- Joins a twin-needle weld head to the vertical slide of a gantry.
- Datum: the centre of the head body's back face, at its lower edge; x across, z up.
- The body, 59 mm wide, has M4 threads at x ±8, z 10 and 68. It is fitted to this part first.
- The slide is 108 mm wide and has M5 threads at x ±47, z 140 and 175. Its screws go in from the front. For taller packs the head must also mount 35 and 70 mm higher.
- Two sensor tails with 8 mm hexagon nuts stand out of the body's back at x ±20.5, z 46. Each lead needs an M3 clip nearby.
- Two cable eyes with M3 threads sit in front at x ±45, z 18.
- Loads: 200 N upward, 28 mm ahead of the datum face, or 6 kg of tooling.
- 200 a year.

A flat plate between two flat faces is enough, milled from 6061-T6, 108 mm wide like the slide, 191 high and 10 thick.

Four rows of M5 holes at a pitch of 35 mm meet the slide's two rows. The top pair is used for the lowest setting; each pair below it lifts the head by one step. At x ±47 the screws stand clear of the body, so the head comes off without being taken apart.

The body's M4 screws and the cable eyes' M3 screws come from behind. Their heads are sunk 5.5 mm, below the face that meets the slide. Two 12 mm holes clear the sensors' nuts, and a tapped hole beside each takes its lead's clip.

The needles push 38 mm ahead of the slide's face: 200 x 38 / 35 = 217 N, shared by two M5 screws.

The part in build123d (millimetres):

```python
"""Head plate. Its four rows of holes set the head higher for taller packs. z = 0 is the head body's underside."""

import itertools
from build123d import *

RIGHT = (1, 0, 0)
REAR = (0, 1, 0)
FRONT = (0, -1, 0)
UP = (0, 0, 1)
PITCH = {3: 0.5, 4: 0.7, 5: 0.8, 6: 1.0, 8: 1.25}
CLEARANCE = {3: 3.4, 4: 4.5, 5: 5.5, 6: 6.6, 8: 9}
COUNTERBORE = {3: 6.2, 4: 7.8, 5: 9.5}
SLIDE_X = 54
PLATE_SINK = 5.5
LEAD_CLIP_X = 38
HEAD_PLATE_T, HEAD_PLATE_Z, HEAD_HOLE_X, HEAD_HOLE_Z = 10, 340, 47, (414, 449, 484, 519)
BODY_Z = 344
BODY_SCREW_X = 8
BODY_SCREW_Z = (10, 68)
PLUNGER_X, STROKE = 20.5, 6
BUSH = (8, 12, 8)
BUSH_Z = (3, 59)
COLLAR_H = 32
COLLAR_Z = BUSH_Z[0] + BUSH[2]
FIRING_Z = COLLAR_Z + COLLAR_H + STROKE / 2
HOLDER_X = 38
LUG_OFF = 7
GUIDE_Z = 362
LEAD_CLIP = dict(bore=2, band=0.8, screw=3, reach=6)


def both(half, about=0):
    return (about - half, about + half)


def grid(*axes):
    """Every combination of the given coordinates; each is one number or several."""
    return list(itertools.product(*([a] if isinstance(a, (int, float)) else a for a in axes)))


def seats(points, way, frames=(Location(),)):
    """A place at each point of each frame, with its z axis along way."""
    return [frame * Location(Plane(point, z_dir=way)) for frame in frames for point in points]


def boss(points, way, d, length, mode=Mode.ADD):
    with Locations(*seats(points, way)):
        Cylinder(d / 2, length, align=(Align.CENTER, Align.CENTER, Align.MIN), mode=mode)


def holes(points, way, d, depth):
    boss(points, way, d, depth, Mode.SUBTRACT)


def tapped(points, way, size, depth, pitch=None):
    """Blind threads, drilled three pitches deeper."""
    pitch = pitch or PITCH[size]
    holes(points, way, size, depth)
    holes(points, way, size - pitch, depth + 3 * pitch)


def counterbored(points, way, size, depth, sink):
    holes(points, way, CLEARANCE[size], depth)
    holes(points, way, COUNTERBORE[size], sink)


def outline(corners):
    """A sketch through corners (x, y) or (x, y, radius)."""
    if sum(a[0] * b[1] - a[1] * b[0] for a, b in zip(corners, [*corners[1:], corners[0]])) < 0:
        corners = corners[::-1]
    with BuildSketch() as shape:
        Polygon(*[c[:2] for c in corners], align=None)
        for x, y, radius in (c for c in corners if len(c) == 3):
            fillet(shape.vertices().sort_by_distance((x, y, 0))[0], radius)
    return shape.sketch


def panel(xs, ys, radius):
    return outline([(xs[0], ys[0], radius), (xs[1], ys[0], radius), (xs[1], ys[1], radius), (xs[0], ys[1], radius)])


def prism(sketch, axis, span, mode=Mode.ADD):
    """Extrudes a sketch in (y, z), (x, z) or (x, y) over a span of the axis "X", "Y" or "Z"."""
    plane, way = {"X": (Plane.YZ, RIGHT), "Y": (Plane.XZ, REAR), "Z": (Plane.XY, UP)}[axis]
    extrude(Pos(Vector(way) * span[0]) * (plane * sketch), amount=span[1] - span[0], dir=way, mode=mode)


with BuildPart() as part:
    prism(panel(both(SLIDE_X), (HEAD_PLATE_Z - BODY_Z, HEAD_HOLE_Z[-1] + 12 - BODY_Z), 3), "Y", (0, HEAD_PLATE_T))
    counterbored(grid(both(HEAD_HOLE_X), 0, [z - BODY_Z for z in HEAD_HOLE_Z]), REAR, 5, HEAD_PLATE_T, PLATE_SINK)
    counterbored(grid(both(BODY_SCREW_X), HEAD_PLATE_T, BODY_SCREW_Z), FRONT, 4, HEAD_PLATE_T, PLATE_SINK)
    counterbored(grid(both(HOLDER_X + LUG_OFF), HEAD_PLATE_T, GUIDE_Z - BODY_Z), FRONT, 3, HEAD_PLATE_T, PLATE_SINK)
    holes(grid(both(PLUNGER_X), 0, FIRING_Z), REAR, 12, HEAD_PLATE_T)
    tapped(grid(both(LEAD_CLIP_X), HEAD_PLATE_T, FIRING_Z - LEAD_CLIP["reach"]), FRONT, 3, 5.5)

result = part.part
```
